- Job: hold a removable pole down on its socket, on a portable monitoring station used on quays.
- Pole: 6061-T6 tube, 35 mm outside, 2 mm wall. The joint to it is permanent. Datum: pole axis and the socket's top face.
- Socket face: O-ring groove, 43.3 mm outside diameter, which must be covered and pressed flat.
- Two M5 hand screws at 34 mm either side of the axis. They must stay with the pole when undone. Each has a 5 mm thread below a 3.8 mm waist; their inserts lie 6 mm below the face.
- A connector plug inside the tube has a groove 3 mm above the face. It is to be held from front and back through 3.4 mm holes in the tube.
- Load: 40 N m sideways; a brace takes fore-and-aft loads while the pole stands. The brace comes off before the pole is folded back at a joint above the socket, and then the screws must hold 50 N m rearward.
- Room: a pocket 104 x 62 mm, corners cut 14 mm.
- Rain and salt. 200 a year.

A flat plate does all of this, so it is laser cut from 6 mm 6061-T6, which welds to the pole, and is powder coated with it afterwards. The hole is 35.2 mm for the 35 mm tube.

The width of 46 mm covers the O-ring groove with 1.3 mm to spare on each side. The length of 84 mm leaves 5.5 mm outside the screw threads. Sideways, the far edge is the pivot: 40 N m over 76 mm pulls 530 N on one screw. The far edge presses back with the same force and bends the plate over the 24.5 mm from tube to edge, at about 47 MPa, which is low enough for metal softened by welding.

Folding the pole back is harder on it. The rear edge is then the pivot, only 23 mm from the screws, and 50 N m pulls 1090 N on each of them. That is 96 MPa in a screw's 3.8 mm waist, and it bends the plate over the 16.5 mm from tube to screw at about 65 MPa. Stainless screws and softened plate both bear that.

The screw holes are tapped M5 right through. Each screw is threaded past once, and then its waist turns freely and it can't fall out. Two M3 threads run in from the long edges at mid-thickness, 3 mm up, for set screws that reach the plug's groove. They have 5.4 mm of metal to hold in.

CAD program (FreeCAD, mm):

```python
"""Foot flange."""

import FreeCAD as App
import Part
from FreeCAD import Vector

SOCKET_Z = 148
FLANGE = (84, 46)
FLANGE_R = 10
FLANGE_T = 6
FOOT_SCREW_X = 34
DOCK_GRUB_Z = SOCKET_Z + FLANGE_T / 2
POLE_D = 35
POLE_FIT = 0.2
POLE_BORE = POLE_D + POLE_FIT


def drilled(shape, places, d, depth):
    """Holes from each place, against its Z axis."""
    for point, way in places:
        shape = shape.cut(Part.makeCylinder(d / 2, depth, point, -way))
    return shape


FLANGE_THREADS = [(Vector(s * FOOT_SCREW_X, 0, FLANGE_T), Vector(0, 0, 1)) for s in (-1, 1)]
FLANGE_GRUBS = [(Vector(0, s * FLANGE[1] / 2, DOCK_GRUB_Z - SOCKET_Z), Vector(0, s, 0)) for s in (-1, 1)]


def make_foot_flange():
    """Tapped, so that the foot screws stay in it; two set screws in its long edges hold the connector plug in the tube."""
    flange = Part.makeBox(*FLANGE, FLANGE_T, Vector(-FLANGE[0] / 2, -FLANGE[1] / 2, 0))
    corners = [e for e in flange.Edges if e.BoundBox.ZLength > FLANGE_T / 2]
    flange = flange.makeFillet(FLANGE_R, corners)
    flange = flange.cut(Part.makeCylinder(POLE_BORE / 2, FLANGE_T))
    flange = drilled(flange, FLANGE_THREADS, 5, FLANGE_T)
    flange = drilled(flange, FLANGE_GRUBS, 3, FLANGE[1] / 2)
    return flange.removeSplitter()


result = make_foot_flange()
Part.show(result)
```
